- The turning plate of a stabilised camera head: it joins the roll shaft to the two arms that carry the cameras.
- Datum: the roll axis, x forward, y sideways, z up.
- Shaft: its 33 mm head ends at x = 47.5, with four M3 threads on a 21 mm circle at 45°.
- Arms: their feet sit on the plane x = 52. Each has M3 screws at y = ±24.3, z = ±30.5, and a 3 mm dowel at z = 0.
- Housing: a round shell of 92 mm bore slides over the plate, held by four radial M2.5 screws at x = 49, at 45°.
- Behind x = 46 a fixed part needs clearance.
- Leads pass through the middle in a 10 mm bush.
- Load: 1.5 kg at 4 g, 54 mm ahead of the plate, or 3.2 N m. It also leads 5.5 W of camera heat to the shaft.
- 300 a year.

Heat and stiffness both ask for metal, and nearly every interface is round, so I turn the plate from 6061-T6 and drill it in a jig. It is black anodised.

It fills the room from x = 46 to 52. Six millimetres gives the arms' M3 screws twelve turns of thread, and leaves 1.75 mm on each side of the M2.5 holes in the rim. The outside is 91.8 mm, 0.1 mm a side under the housing.

A recess 1.5 mm deep and 33.05 mm wide centres the plate on the shaft. Four countersunk M3 screws hold it there; the 3.2 N m loads the tight pair with about 110 N each. A dowel hole of 3.05 mm places each arm's foot, but one dowel cannot stop it turning: the 3.4 mm screw holes in the foot allow 0.4° either way. So the arms' screws are tightened with the cameras hung between the arms, whose bearings then line them up.

Two 20 mm windows, 30 mm above and below the axis, take out 10 g where nothing is fixed.

The part in FreeCAD (millimetres):

```python
"""Yoke base. Here z is the brief's x (forward), x its y (sideways) and y its z (up)."""

import math
import FreeCAD as App
import Part
from FreeCAD import Vector

SHAFT_X = (-2, 47.5)
SHAFT_HEAD_D = 33
SHAFT_CIRCLE = 21
BASE_X, BASE_D, HEAD_SCREW_X = (46, 52), 91.8, 49
ARM_Y = (19.3, 37.5)
ARM_NECK = 10
ARM_SCREWS = 30.5


def tan(angle):
    return math.tan(math.radians(angle))


def cos(angle):
    return math.cos(math.radians(angle))


def sin(angle):
    return math.sin(math.radians(angle))


def polar(radius, angle):
    return radius * cos(angle), radius * sin(angle)


def frame(origin, z=(0, 0, 1)):
    return App.Placement(Vector(*origin), App.Rotation(Vector(0, 0, 1), Vector(*z)))


def eased(points):
    """A lathe profile of (radius, z) or (radius, z, chamfer), with its chamfers worked out."""
    out = []
    for k, (r, z, *size) in enumerate(points):
        for near in (points[k - 1], points[(k + 1) % len(points)]) if size else ():
            step = size[0] / math.dist((r, z), near[:2])
            out.append((r + (near[0] - r) * step, z + (near[1] - z) * step))
        out += [] if size else [(r, z)]
    return out


def turned(*points):
    corners = [Vector(r, 0, z) for r, z in eased(points)]
    profile = Part.Face(Part.makePolygon(corners + corners[:1]))
    return profile.revolve(Vector(0, 0, 0), Vector(0, 0, 1), 360)


PITCH = {2: 0.4, 2.5: 0.45, 3: 0.5, 4: 0.7, 8: 1.25}
CLEAR = {2: 2.4, 2.5: 2.9, 3: 3.4, 4: 4.5}
SUNK_HEAD = 2.24  # ISO 10642 head over its thread


def tapped(d, depth):
    """A blind thread down from z = 0, drilled two pitches deeper."""
    core, floor = (d - PITCH[d]) / 2, -depth - 2 * PITCH[d]
    return turned((0, 0), (d / 2, 0), (d / 2, -depth), (core, -depth), (core, floor), (0, floor - core / tan(59)))


def sunk(d, depth):
    """A countersunk hole for a head whose top lies on z = 0; it is open above."""
    head, hole = SUNK_HEAD * d / 2, CLEAR[d] / 2
    return turned((0, 3), (head, 3), (head, 0), (hole, hole - head), (hole, -depth), (0, -depth))


def through(radius):
    """A plain hole through the base, from above z = 0 to below the underside."""
    return Part.makeCylinder(radius, BASE_X[1] - BASE_X[0] + 2, Vector(0, 0, BASE_X[0] - BASE_X[1] - 1))


def placed(tool, places):
    """Copies of the tool, one at each place."""
    return [tool.transformed(place.toMatrix()) for place in places]


def around(radius, angles, z=0):
    return [frame((*polar(radius, a), z)) for a in angles]


def radial(radius, angles, z):
    return [frame((*polar(radius, a), z), (*polar(1, a), 0)) for a in angles]


DIAGONAL = (45, 135, 225, 315)
BASE_SCREWS = around(SHAFT_CIRCLE / 2, DIAGONAL, BASE_X[1])
ARM_FOOT_Y = ARM_Y[0] + ARM_NECK / 2
ARM_THREADS = [frame((y, z, BASE_X[1])) for y in (ARM_FOOT_Y, -ARM_FOOT_Y) for z in (-ARM_SCREWS, ARM_SCREWS)]
ARM_DOWEL, CABLE_HOLE = 3, 10
BASE_WINDOW = (20, 30)  # diameter and place of the two holes that lighten it
BASE_PROFILE = [
    (BASE_D / 2, BASE_X[0], 0.3),
    (BASE_D / 2, BASE_X[1], 0.6),
    (CABLE_HOLE / 2, BASE_X[1], 0.3),
    (CABLE_HOLE / 2, SHAFT_X[1]),
    (SHAFT_HEAD_D / 2 + 0.025, SHAFT_X[1]),
    (SHAFT_HEAD_D / 2 + 0.025, BASE_X[0], 0.3),
]

base = turned(*BASE_PROFILE)
holes = placed(sunk(3, 7), BASE_SCREWS)
holes += placed(through(3 / 2), ARM_THREADS)  # M3
holes += placed(tapped(2.5, 5), radial(BASE_D / 2, DIAGONAL, HEAD_SCREW_X))
holes += placed(through(ARM_DOWEL / 2 + 0.025), [frame((y, 0, BASE_X[1])) for y in (ARM_FOOT_Y, -ARM_FOOT_Y)])
holes += placed(through(BASE_WINDOW[0] / 2), [frame((0, z, BASE_X[1])) for z in (BASE_WINDOW[1], -BASE_WINDOW[1])])

result = base.cut(holes)
Part.show(result)
```
